Downstream on a wafer conveyor, a light barrier looks down from above to confirm that each wafer has left. Its reflector is a self-adhesive dot, 17 mm across, that must lie flat and face up. Design the arm that holds it.

The support is a fixed post, 25 mm square. The datum is the middle of its back face, at the height of two M4 threads. These lie at 0 and 8 mm upstream, 8.5 mm deep.

The beam comes down 53.5 mm upstream of the datum, exactly in the plane of that back face. So the dot's middle lies beside the post, not behind it.

A moving carriage limits the height. Its vacuum fitting passes 16.5 mm above the threads, and screw heads pass 36 mm below them. Keep 3 mm clear of both.

The arm bears only the dot's weight, in a dry room at 15 to 35 °C. The yearly number is 120.

The dot lies in the plane of the wall that carries the arm, so a plain angle bracket would miss it. The arm goes round: a flange on the post's back, a strip that runs upstream behind that plane, and a round pad that reaches forward to the beam.

It is laser-cut from 1 mm stainless 304 with a single bend. The load is only the dot, and stainless needs no coating on its cut edges.

The flange is 17 mm long and 15 mm high, with two 4.5 mm holes. The strip is 16 mm wide and starts 4 mm behind the wall. The bend takes up only the first 2 mm, so it ends free of the strip and does not tear it.

The pad is centred 53.5 mm upstream and is as large as the dot, so its edge shows where the dot goes.

The arm's top is 10 mm above the threads. With the 0.5 mm dot, 6 mm remain to the vacuum fitting.

CAD program (build123d, mm):

```python
"""Exit reflector arm. Origin in the middle of the post's back, level with the arm's top."""

from build123d import *

HANGS = (Align.CENTER, Align.CENTER, Align.MAX)
CUT = Mode.SUBTRACT
CLEARANCE = {1.6: 1.8, 2: 2.4, 3: 3.4, 4: 4.5, 5: 5.5, 6: 6.6}
BEAM_Y = 12.5
POST_X = 194.5
POST_SIDE = 25
SHEET_T = 1
BEND_R = 1
DOT_D = 17
FOLD = BEND_R + SHEET_T
FLANGE_H = 15
REFLECTOR_SCREW_DROP = 10
EXIT_DOT_X = 141
EXIT_EDGES = (4, 20)
EXIT_FLANGE, EXIT_SCREWS = (-POST_SIDE / 2, 4.5), (-8, 0)


def facing(way, place):
    """A location whose z points the given way."""
    return Plane(place, z_dir=way).location


def on_face(way, places):
    """Places on a face that looks the given way."""
    return Locations(*[facing(way, p) for p in places])


def bore(d, depth):
    Cylinder(d / 2, depth, align=HANGS, mode=CUT)


def outline(*corners):
    """A closed outline in a sketch, whichever way round it is given, with the radii and chamfers of its corners."""
    points = [corner[:2] for corner in corners]
    area = sum(a[0] * b[1] - b[0] * a[1] for a, b in zip(points, points[1:] + points[:1]))
    Polygon(*(points if area > 0 else points[::-1]), align=None)
    for x, y, size in (corner for corner in corners if any(corner[2:])):
        (fillet if size > 0 else chamfer)(vertices().sort_by_distance((x, y, 0))[0], abs(size))


def bent_flange(plane, width, screws):
    """The fold and upright leg of a reflector arm. On the plane, x runs away from the wall and y up to the arm's top at zero."""
    with BuildPart() as part:
        with BuildSketch(plane):
            with Locations((FOLD, -FOLD)):
                Circle(FOLD)
                Circle(BEND_R, mode=CUT)
            Rectangle(FOLD, FOLD, align=(Align.MIN, Align.MAX), mode=Mode.INTERSECT)
            with Locations((0, -FLANGE_H)):
                Rectangle(SHEET_T, FLANGE_H - FOLD, align=Align.MIN)
        extrude(amount=width)
        with on_face(-plane.x_dir, screws):
            bore(CLEARANCE[4], SHEET_T)
    return part.part


dot, (left, right) = EXIT_DOT_X - POST_X, EXIT_FLANGE
tip, front, back = dot - DOT_D / 2, *EXIT_EDGES
flange = bent_flange(Plane.YZ.offset(left), right - left, [(x, 0, -REFLECTOR_SCREW_DROP) for x in EXIT_SCREWS])
with BuildPart() as part:
    with BuildSketch():
        outline((left, FOLD), (right, FOLD), (right, back, 1.5), (tip, back, 1.5), (tip, front), (left, front, 1.5))
        with Locations((dot, BEAM_Y - POST_SIDE / 2)):
            Circle(DOT_D / 2)
    extrude(amount=-SHEET_T)
    add(flange)

result = part.part
```
